Flies in our trap drop from a round well through one hole in its turning floor. Please design that floor, which is also the driven gear. Datum: wheel axis, z = 0 at the foot of the well's wall, up positive; mm.

- Well, fixed: wall radius 34.4 to 36.1, hub radius 7.4, vanes between; all end at z 0.
- Pinion: 20 teeth, module 1, 20°, 50 from the axis, teeth from z −5.7 to +0.1. The floor turns once for its four turns. Backlash 0.3 for the pair.
- Spindle: D end 7.4 across, flat 2.5 from the axis, z −0.3 to −6.1. The flat faces 69.75° clockwise of the hole, seen from above.
- Chute under the hole: bore 25, spigot 27.4 outside, centred 22 from the axis, top at z −2.4. Its cup, bore 11, comes up round the spindle's end to z −5.7. A 2.9 screw through the cup's floor, at z −7.6, clamps chute and wheel to the spindle.

A stall puts 1.2 N m on the wheel. Syrup drips on it. 200,000 a year.

Four turns to one with a 20-tooth pinion means 80 teeth, 82 mm over the tips. In a stall the teeth carry 1200 / 40 = 30 N, little for a face 4.8 mm wide. Acetal suits gear and wet floor alike, and is injection moulded with teeth and socket in the same half, so that they run true.

The floor's top is 0.6 mm below the well's wall. A kerb 1.5 mm high, at 37 mm radius, stands just outside that wall and keeps syrup off the teeth.

The 25 mm hole reaches the line of the well's wall, so no ledge is left there for a fly. Below, it steps out to 27.8 mm for the chute's spigot.

Web and kerb are 1.5 and 1.1 mm thick, with three 1.2 mm ribs, to keep the wall even and the gear round. The boss is 10.6 mm across, to enter the chute's cup. Its 1.5 mm floor is what the screw clamps against the spindle.

The model, in CadQuery:

```python
"""Gate wheel, with its axis on z and its fly hole on +x. Here z counts up from the table: the foot of the well's wall, the brief's z = 0, is at 52.9."""

import math
import cadquery as cq

WALL = 1.5
DRAFT = 0.6
PLAY = 0.3
SLIP = 0.1
DRIVE_ANGLE = 200  # where the pinion stands in the trap
WELL_R = 34.5
WELL_Z = 52.9
MODULE, DEDENDUM, BACKLASH = 1, 1.45, 0.3  # 20 degree involute teeth
GATE_TEETH = 80
GATE_Z, GATE_TOP, GATE_BOSS_D, GATE_BOSS_Z, KERB_R = 47.5, 52.3, 10.6, 45.3, 37  # gate wheel
HOLE_D, GATE_ANGLE = 25, DRIVE_ANGLE + 5.5 * 360 / GATE_TEETH  # where the fly hole stands in the trap as assembled
HOLE_AT = WELL_R - HOLE_D / 2  # it reaches the wall of the well
STUB_AT, STUB_D = 10, 3.2  # where the wheel's sprue is cut off, clear of all seats
SPIGOT_T = 1.2
KEY_D = 7.4
KEY_FLAT = 2.5
FLAT_ANGLE = 155
SPINDLE_Z = GATE_BOSS_Z + WALL
CLEAR_D = 3.4


def polar(r, angle):
    return r * math.cos(math.radians(angle)), r * math.sin(math.radians(angle))


def turned(*points):
    """A section (r, z) revolved about z."""
    return cq.Workplane("XZ").polyline(points).close().revolve(360, (0, 0, 0), (0, 1, 0))


def gear(teeth, z):
    """Involute outline with a tooth on +x."""
    pitch = MODULE * teeth / 2
    base, root, tip = pitch * math.cos(math.radians(20)), pitch - DEDENDUM * MODULE, pitch + MODULE
    involute = lambda r: math.tan(math.acos(base / r)) - math.acos(base / r)
    half = lambda r: math.degrees((math.pi * MODULE - BACKLASH) / 4 / pitch + involute(pitch) - involute(max(r, base)))
    outline = cq.Workplane("XY", origin=(0, 0, z)).moveTo(*polar(root, -half(root)))
    for k in range(teeth):
        angle = 360 * k / teeth
        outline = (
            outline.threePointArc(polar(pitch, angle - half(pitch)), polar(tip, angle - half(tip)))
            .lineTo(*polar(tip, angle + half(tip)))
            .threePointArc(polar(pitch, angle + half(pitch)), polar(root, angle + half(root)))
            .lineTo(*polar(root, angle + 360 / teeth - half(root)))
        )
    return outline.close()


def d_section(d, flat, play=0):
    """A round with a flat on +x."""
    return cq.Sketch().circle(d / 2 + play).push([(flat + play + d / 2, 0)]).rect(d, d, mode="s")


def key(root, tip, play=0):
    """A drafted D end of the spindle; with play, its socket."""
    return (
        cq.Workplane(cq.Plane((0, 0, root), (1, 0, 0), (0, 0, tip - root)))
        .placeSketch(d_section(KEY_D, KEY_FLAT, play))
        .extrude(abs(tip - root), taper=DRAFT)
    )


web, rim, seat = GATE_TOP - WALL, MODULE * GATE_TEETH / 2 - 3.8, HOLE_D / 2 + SPIGOT_T + 0.2

# pockets between rim, ribs and collar
pocket_section = (
    cq.Sketch()
    .circle(rim)
    .rect(2 * (rim + 1), 1.2, mode="s")
    .rect(1.2, 2 * (rim + 1), mode="s")
    .push([(HOLE_AT, 0)])
    .circle(seat + 1.2, mode="s")
)
pockets = (
    cq.Workplane("XY", origin=(0, 0, GATE_Z))
    .placeSketch(pocket_section)
    .extrude(web - GATE_Z, taper=DRAFT)
)

boss = turned((0, GATE_BOSS_Z), (GATE_BOSS_D / 2 - 0.1, GATE_BOSS_Z), (GATE_BOSS_D / 2, web), (0, web))
stub = turned(
    (0, GATE_BOSS_Z), (STUB_D / 2, GATE_BOSS_Z), (STUB_D / 2 + 0.1, web), (0, web)
).translate((-STUB_AT, 0, 0))
# keeps juice off the teeth
kerb = turned(
    (KERB_R, GATE_TOP), (KERB_R + 1.1, GATE_TOP), (KERB_R + 1.05, GATE_TOP + WALL), (KERB_R + 0.05, GATE_TOP + WALL)
)

socket = key(WELL_Z - PLAY, SPINDLE_Z, SLIP).rotate((0, 0, 0), (0, 0, 1), FLAT_ANGLE - GATE_ANGLE)
clearance = cq.Workplane("XY", origin=(0, 0, GATE_BOSS_Z)).circle(CLEAR_D / 2).extrude(WALL)
# the fly hole, stepped for the chute's spigot
fly_hole = turned(
    (0, GATE_Z), (seat, GATE_Z), (seat - 0.05, web), (HOLE_D / 2, web), (HOLE_D / 2, GATE_TOP), (0, GATE_TOP)
).translate((HOLE_AT, 0, 0))

wheel = (
    gear(GATE_TEETH, GATE_Z)
    .extrude(GATE_TOP - GATE_Z)
    .cut(pockets)
    .union(boss)
    .union(stub)
    .union(kerb)
    .cut(socket)
    .cut(clearance)
    .cut(fly_hole)
)

result = wheel
```
